Each folding boom of a research hexacopter gets its power and signal through a window in an aluminium hinge block. When the boom folds by 90 degrees the leads are tugged, and their solder joints inside the body mustn't feel it. Design the piece that holds the leads in the window.

- Window: 20 mm wide, 24 mm high, corner radius 5.2 mm, through a 12 mm wall.
- From the window's centre (sideways, up): two power leads of 3.5 mm at (3.5, -2.5) and (-3.5, -2.5); one signal lead of 2 mm, with 3.1 mm allowed for it, at (0, 6).
- The power leads are already soldered at one end when this piece goes on; every other end carries a plug.
- It must not chafe the insulation. Dry use, 5 to 35 °C.
- 60 a year.

The leads can't be threaded, because both ends are finished. So the piece has to open, close round them and then stay in the window. I cut it from 4 mm EPDM sheet by laser: the shape is flat, and rubber grips insulation without marking it.

The outline is 19.9 by 23.9 mm with the window's own 5.2 mm corners, which leaves 0.1 mm in all for adhesive. Each hole is 0.2 mm smaller than its lead: 3.3 mm for the power leads and 1.8 mm for the signal lead. A 0.6 mm slit runs from every hole to the nearer edge, down for the lower two and up for the third, so each lead is pressed in sideways. Once the rim is bonded into the window the slits can't open, and the squeeze on all three leads remains. The signal lead's hole goes by the lead's own 2 mm and not by the 3.1 mm allowed for it: a hole of 2.9 mm would leave 0.9 mm of play, and a tug would go straight through to the plug in the body. Between the two power holes 3.7 mm of rubber is left.

The part in CadQuery (millimetres):

```python
"""Cable grommet. Slit to go over the leads. It grips all three leads in the hinge block's window, so that folding doesn't pull on their solder joints and plugs in the body. Drawn flat from the window's centre: x is sideways, y is up"""

import math

import cadquery as cq

GLUE = 0.1
ROOT_WINDOW = (20, 24)
GRIP_T, GRIP_SQUEEZE, GRIP_SLIT = 4, 0.2, 0.6
GRIP_LEADS = [(3.5, -2.5, 3.5), (-3.5, -2.5, 3.5), (0, 6, 2)]  # sideways, up and diameter of each lead in the window
MILL_R = 5.2  # inside corners that a 10 mm cutter leaves

grommet = (
    cq.Workplane("XY")
    .box(ROOT_WINDOW[0] - GLUE, ROOT_WINDOW[1] - GLUE, GRIP_T, centered=(True, True, False))
    .edges("|Z")
    .fillet(MILL_R)
)

for y, z, d in GRIP_LEADS:
    lead = cq.Workplane("XY").moveTo(y, z).circle((d - GRIP_SQUEEZE) / 2).extrude(GRIP_T)
    slit = (
        cq.Workplane("XY")
        .moveTo(y, z + math.copysign(ROOT_WINDOW[1] / 2, z))
        .rect(GRIP_SLIT, ROOT_WINDOW[1])
        .extrude(GRIP_T)
    )
    grommet = grommet.cut(lead).cut(slit)

result = grommet
```
